This body holds a small heated die on its axis and guides cooling air over it.

Datum: centre of its underside, y away from the operator. The axis runs along y, 13.5 up. It stands on a 52 x 25.5 block with M5 threads at (±19.5, 0) and 3 mm dowels at (±19.5, 8), 4 high.

The die has a disc, 19.96 across and 1.9 thick, at the front; its heat sink has the same disc at the rear. A flat plate at each end must always clamp its disc. The plates' M3 screws sit 9.3 to the side of and 9.3 above or below the axis, on one diagonal. Between the discs a heater 8.5 across runs at 230 °C. Its winding lies from y = -7.2 to -1.2. A cooling fitting with an M5 stud, 3.5 long, enters from above.

The tube pushes with 39 N along the axis. Heads are swapped often and must return to the same place. 60 a year.

Die and heat sink must share one axis, so one bore serves both: 18 mm right through, with a 20 mm seat at each end, cut in the same set-up. The seats are 1.8 mm deep for discs of 1.9 mm. The discs stand 0.1 mm proud, and the plates always press on them.

The 18 mm chamber leaves about 4.7 mm of air round the heater. The body is 26 wide and 27.4 high, which keeps 3 mm of wall beside the seats and room for the M3 threads. It is milled from aluminium, which spreads the heat that reaches the discs.

Feet 8 mm high take two M5 screws in 5.5 mm holes, outside the body, where a key reaches them from above. The dowel holes are 3.03 mm and 4.5 deep. Both are at the rear, so the head cannot go on backwards.

The air port enters at y = -6, straight onto the winding. The wall there is 4.9 mm, enough for the stud.

CAD program (CadQuery, mm):

```python
"""Die housing."""

import cadquery as cq

PITCH = {2: 0.4, 2.5: 0.45, 3: 0.5, 4: 0.7, 5: 0.8}  # ISO coarse
CLEAR = {2: 2.4, 2.5: 2.9, 3: 3.4, 5: 5.5}
RUN_OUT = 3  # pitches that a blind hole is drilled past its thread
PORT = 5
PLATE_T = 4
WALL_H = 36.5
DECK_Z = PLATE_T + WALL_H
TOP_Z = DECK_Z + PLATE_T
LINE_Z = 78
HEAD_W, HEAD_L, RISER_H = 52, 25.5, 20
HOUSING_W, HOUSING_H, FOOT_H, HOUSING_EDGE = 26, 27.4, 8, 0.3
HOUSING_Z = TOP_Z + RISER_H
DIE_Z = LINE_Z - HOUSING_Z
FOOT_SCREWS = [(s * 19.5, 0) for s in (-1, 1)]
DOWEL_D = 3
DOWEL_PLAY = 0.03
HEAD_DOWELS = [(x, 8) for x, _ in FOOT_SCREWS]  # both at the rear, so that the head fits one way only
HEAD_DOWEL_DEEP = 4.5
CHAMBER_D = 18
SEAT_D = 20
DISC_T = 1.9
DISC_PROUD = 0.1  # the discs of die and heat sink stand 0.04 to 0.16 above their seats, so that the plates always clamp them
SEAT_DEEP = DISC_T - DISC_PROUD
COVER_TAP = 8.5
COVER_SCREWS = [(s * 9.3, s * 9.3) for s in (-1, 1)]
AIR_Y = -6  # cooling air enters over the spool

HOUSING_OUTLINE = [(-HEAD_W / 2, 0), (HEAD_W / 2, 0), (HEAD_W / 2, FOOT_H), (HOUSING_W / 2, FOOT_H), (HOUSING_W / 2, HOUSING_H),
                   (-HOUSING_W / 2, HOUSING_H), (-HOUSING_W / 2, FOOT_H), (-HEAD_W / 2, FOOT_H)]


def is_root(edge):
    """Whether an edge is an inner corner between foot and body."""
    c = edge.Center()
    return abs(abs(c.x) - HOUSING_W / 2) < 0.01 and abs(c.z - FOOT_H) < 0.01


housing = (
    cq.Workplane("XZ")
    .polyline(HOUSING_OUTLINE)
    .close()
    .extrude(HEAD_L / 2, both=True)
    .edges()
    .filter(lambda e: not is_root(e))
    .chamfer(HOUSING_EDGE)
)

chamber = cq.Workplane("XZ", origin=(0, 0, DIE_Z)).circle(CHAMBER_D / 2).extrude(HEAD_L / 2, both=True)
housing = housing.cut(chamber)

for s in (-1, 1):
    face = cq.Workplane("XZ", origin=(0, s * HEAD_L / 2, DIE_Z))
    screws = face.pushPoints(COVER_SCREWS)
    housing = (
        housing
        .cut(face.circle(SEAT_D / 2).extrude(s * SEAT_DEEP))
        .cut(screws.circle(3 / 2).extrude(s * COVER_TAP))
        .cut(screws.circle((3 - PITCH[3]) / 2).extrude(s * (COVER_TAP + RUN_OUT * PITCH[3])))
    )

base = cq.Workplane("XY")
dowels = base.pushPoints(HEAD_DOWELS)
air = cq.Workplane("XY", origin=(0, AIR_Y, DIE_Z)).circle(PORT / 2).extrude(HOUSING_H - DIE_Z)
housing = (
    housing
    .cut(base.pushPoints(FOOT_SCREWS).circle(CLEAR[5] / 2).extrude(FOOT_H))
    .cut(air)
    .cut(dowels.circle((DOWEL_D + DOWEL_PLAY) / 2).extrude(HEAD_DOWEL_DEEP))
    .cut(dowels.circle((DOWEL_D - 0.2) / 2).extrude(HEAD_DOWEL_DEEP + 1))
)

result = housing
```
